An open tray on a delivery cart hangs between two steel uprights. This part carries its left side. Datum: the left upright's inner face at its centre line, level with the tray's underside; measure inward, forward and down, in mm.

- The upright has two M8 threads, 24 down, 18 ahead of and behind the centre line.
- A plastic cover hides the upright. Its surface lies 6 inward and must not be squeezed; it has 18 mm holes round the two fixing points.
- The tray's M4 screws come from above, at (inward, forward): (41, 16), (41, 69), (41, 152), (25, -8), (25, 32).
- The tray reaches 294 forward. Worst load: 100 N at its front corner on this side.
- Room below the tray: 50.
- Spills and disinfectant.
- 500 a year.

Since the cover may not be squeezed, the bracket stands on two 10 mm spacers that pass through the cover's holes. Its face then lies 4 mm clear of the plastic.

An angle does the job: a web for the upright and a flange under the tray, laser-cut from one sheet with one bend. At 4 mm the flange holds more than five turns of M4, so the tray's screws need no nuts.

The load's lever to the front bolt is 276 mm, or 28 N m. There the web is 40 mm deep and, counted alone with its hole taken out, sees about 29 MPa. Further forward the web tapers to 18 mm; at the front tray screw, 24 mm deep under 14 N m, it sees about 37 MPa. The bracket is 225 mm long.

S235 is ample at these stresses. Powder coating, put on after the spacers are welded, keeps spills off the steel.

The part in CadQuery (millimetres):

```python
"""Left tray bracket, where it sits on the cart: x runs to the right from the cart's middle, y forward, z up from the floor.
The brief's datum lies at (-211, -92, 286); inward is +x, forward +y, down -z."""

import cadquery as cq

SIDES = (1, -1)
CLEAR = {3: 3.4, 4: 4.5, 5: 5.5, 6: 6.6, 8: 9}  # clearance holes; a hole of the screw's own size is tapped
UPRIGHT_Y = -92
LOW_X = 205
TRAY_Z = 286
TRAY_SCREWS = [(s * x, y) for s in SIDES for x, y in ((170, -76), (170, -23), (170, 60), (186, -100), (186, -60))]
SPINE_GAP = 6
SPACER_L = 10
BRACKET_T = 4
BRACKET_Z = (246, 262)
BRACKET_Y = (-125, 100)
BRACKET_X = 154
BRACKET_BOLTS = [(side * 18, BRACKET_Z[1]) for side in SIDES]
FAR = 700

BRACKET_FACE = LOW_X + SPINE_GAP - SPACER_L


def make_right_tray_bracket():
    back, front = BRACKET_Y
    bend = 2 * BRACKET_T  # outer radius
    inner_x, inner_z = BRACKET_FACE - BRACKET_T, TRAY_Z - BRACKET_T

    angle = (
        cq.Workplane("XZ")
        .moveTo(BRACKET_FACE, BRACKET_Z[0])
        .lineTo(BRACKET_FACE, TRAY_Z - bend)
        .tangentArcPoint((BRACKET_FACE - bend, TRAY_Z), relative=False)
        .lineTo(BRACKET_X, TRAY_Z)
        .lineTo(BRACKET_X, inner_z)
        .lineTo(BRACKET_FACE - bend, inner_z)
        .tangentArcPoint((inner_x, TRAY_Z - bend), relative=False)
        .lineTo(inner_x, BRACKET_Z[0])
        .close()
        .extrude(FAR, both=True)
    )

    corners = [
        (back, BRACKET_Z[0]),
        (UPRIGHT_Y + 40, BRACKET_Z[0]),
        (front, TRAY_Z - 18),
        (front, TRAY_Z + 1),
        (back, TRAY_Z + 1),
    ]
    side = cq.Workplane("YZ").polyline(corners).close().extrude(FAR, both=True)
    for (y, z), radius in zip(corners, (5, 30, 3)):
        side = side.edges(cq.selectors.NearestToPointSelector((0, y, z))).fillet(radius)

    bolts = (
        cq.Workplane("YZ")
        .pushPoints([(UPRIGHT_Y + y, z) for y, z in BRACKET_BOLTS])
        .circle(CLEAR[8] / 2)
        .extrude(FAR, both=True)
    )
    screws = (
        cq.Workplane("XY")
        .workplane(offset=TRAY_Z)
        .pushPoints(TRAY_SCREWS)
        .circle(4 / 2)
        .extrude(-BRACKET_T)
    )
    return angle.intersect(side).cut(bolts).cut(screws)


result = make_right_tray_bracket().mirror("YZ")
```
